Two M4 screws hold the halves of a current transformer shut, and each ends in one of these, cast into the lower half's epoxy. The joint plane is the datum; this part's end is ground flush with it, together with steel and resin. The screw comes in square to the joint and its tip stops 22 mm below. Tightened to 1.5 Nm, it pulls with 1900 N.

Before any thread catches, the screw's tip should slide in and be centred to about 0.1 mm, which lines the halves up. Liquid resin must not get into the thread from below. A housing wall lies 3.1 mm from the axis on one side and a steel core 3.5 mm on the other. The resin should see no more than about 5 MPa of shear. It is opened now and then for cleaning, indoors. 40,000 a year.

A round part with a stepped blind bore is bar-turning work, and free-cutting brass C360 drills, taps and grinds cleanly without rusting at the joint.

The room allows little more than 6 mm across, so it is 5.5, knurled. At 30 mm long, 1900 N spreads to 1900 / (π x 5.5 x 30) = 3.7 MPa in the resin.

The first 14 mm is a plain 4.2 bore with a 0.2 lead-in, which gives the 4 mm screw 0.1 a side and centres it before the thread begins. M4 thread runs from 14 to 25. The screw engages 8 mm of it, two diameters, and 3 mm is left for length tolerance and the tap's lead.

The drill stops at 27.5, so 2.5 mm of solid brass keeps resin out. The thinnest ring, round the pilot bore, has 9.9 mm². Even with the whole pull on it, that is 192 MPa, which half-hard bar of this brass bears.

CAD program (FreeCAD, mm):

```python
"""Insert. Knurled, with a pilot bore over a blind thread; z = 0 is the joint face."""

import math
import FreeCAD as App
import Part
from FreeCAD import Vector

CLOSE_D = 4
CLOSE_PITCH = 0.7
INSERT_D, PILOT_D, LEAD_IN = 5.5, 4.2, 0.2
INSERT_L, PILOT_L, TAP_DEPTH, DRILL_DEPTH = 30, 14, 25, 27.5  # blind, so that no resin gets in
TAP_DRILL = CLOSE_D - CLOSE_PITCH
DRILL_POINT = math.tan(math.radians(31)) / 2  # of the diameter, at 118 degrees

profile = [(0, -INSERT_L), (INSERT_D / 2, -INSERT_L), (INSERT_D / 2, 0), (PILOT_D / 2 + LEAD_IN, 0), (PILOT_D / 2, -LEAD_IN),
           (PILOT_D / 2, -PILOT_L), (CLOSE_D / 2, -PILOT_L), (CLOSE_D / 2, -TAP_DEPTH), (TAP_DRILL / 2, -TAP_DEPTH),
           (TAP_DRILL / 2, DRILL_POINT * TAP_DRILL - DRILL_DEPTH), (0, -DRILL_DEPTH)]
points = [Vector(x, 0, z) for x, z in profile]
face = Part.Face(Part.makePolygon(points + points[:1]))

result = face.revolve(Vector(0, 0, 0), Vector(0, 0, 1), 360)
Part.show(result)
```
